Design the hub piece that joins two folding blades to a motor. Its seat is the motor's flat top, with a centring boss 18.96 mm across and 2 mm high, and four M4 threads on a 31 mm circle, at 45° to the line of the blades.

The blades pivot 38 mm either side of centre on shoulder screws: shoulder 8 × 16 mm, thread M6, 11 mm long. Each blade's eye is 34 mm wide and needs 13 mm of height with its washers. A 3 mm plate closes over both eyes, takes the shoulders' upper ends, and is clamped by the same M4 screws. The blades must fold 90° either way and stop just past that.

Each blade pulls outward with 3.5 kN at full speed; drive torque peaks at 8.5 N m. Outdoor use, 360 pieces a year.

Each shoulder screw should be held at both ends, so this piece forms the floor and the middle, and the plate forms the roof. I mill it from 7075-T6 because the M6 threads carry much of the blade pull.

The foot is 11 mm thick, to take the whole thread. It is 34 mm wide with round ends, like the blade eyes. The foot takes about 1.9 kN of each pull and the plate the rest. Across the M6 hole that is 1,900 / (28 × 11) = 6 MPa.

The central block rises to 24 mm, which leaves exactly 13 mm over the foot for eye and washers. Its end faces lie 20.7 mm from centre, 0.3 mm clear of the 17 mm eye radius. A folded blade's flank meets that face just past 90°, so no separate stop is needed.

A 19 mm bore drops over the motor's boss. Peak torque puts only 137 N on each of the four screws.

The part in FreeCAD (millimetres):

```python
"""Blade holder."""

import math
import FreeCAD as App
import Part
from FreeCAD import Vector

CLEAR = {3: 3.4, 4: 4.5, 5: 5.5, 6: 6.6}
SEAT_SCREW_R = 15.5
SHAFT_HEAD_D = 19
PIVOT_R = 38
HOLDER_W, HOLDER_FOOT, HOLDER_PLATE_T, HOLDER_BLOCK_W = 34, 11, 3, 34
SHOULDER_L = 16
SHOULDER_M = 6
LUG_R = 17
LUG_PLAY = 0.3


def polar(r, angle):
    a = math.radians(angle)
    return (r * math.cos(a), r * math.sin(a))


def circle_of(r, count=4, start=45):
    return [polar(r, start + 360 / count * k) for k in range(count)]


def holes(points, d, depth):
    return [Part.makeCylinder(d / 2, depth, Vector(x, y, 0)) for x, y in points]


def either(v):
    return (-v, v)


SEAT_SCREWS = circle_of(SEAT_SCREW_R)
PIVOTS = [(0, y) for y in either(PIVOT_R)]
HOLDER_H = HOLDER_FOOT + SHOULDER_L - HOLDER_PLATE_T


def make_blade_holder():
    r = HOLDER_W / 2
    slot = Part.Wire([
        Part.LineSegment(Vector(r, -PIVOT_R, 0), Vector(r, PIVOT_R, 0)).toShape(),
        Part.Arc(Vector(r, PIVOT_R, 0), Vector(0, PIVOT_R + r, 0), Vector(-r, PIVOT_R, 0)).toShape(),
        Part.LineSegment(Vector(-r, PIVOT_R, 0), Vector(-r, -PIVOT_R, 0)).toShape(),
        Part.Arc(Vector(-r, -PIVOT_R, 0), Vector(0, -PIVOT_R - r, 0), Vector(r, -PIVOT_R, 0)).toShape(),
    ])
    foot = Part.Face(slot).extrude(Vector(0, 0, HOLDER_FOOT))

    block_y = PIVOT_R - LUG_R - LUG_PLAY
    block = Part.makeBox(HOLDER_BLOCK_W, 2 * block_y, HOLDER_H,
                         Vector(-HOLDER_BLOCK_W / 2, -block_y, 0))
    holder = foot.fuse(block).removeSplitter()

    cutters = holes([(0, 0)], SHAFT_HEAD_D, HOLDER_H)
    cutters += holes(SEAT_SCREWS, CLEAR[4], HOLDER_H)
    cutters += holes(PIVOTS, SHOULDER_M, HOLDER_FOOT)
    for cutter in cutters:
        holder = holder.cut(cutter)
    return holder


result = make_blade_holder()
Part.show(result)
```
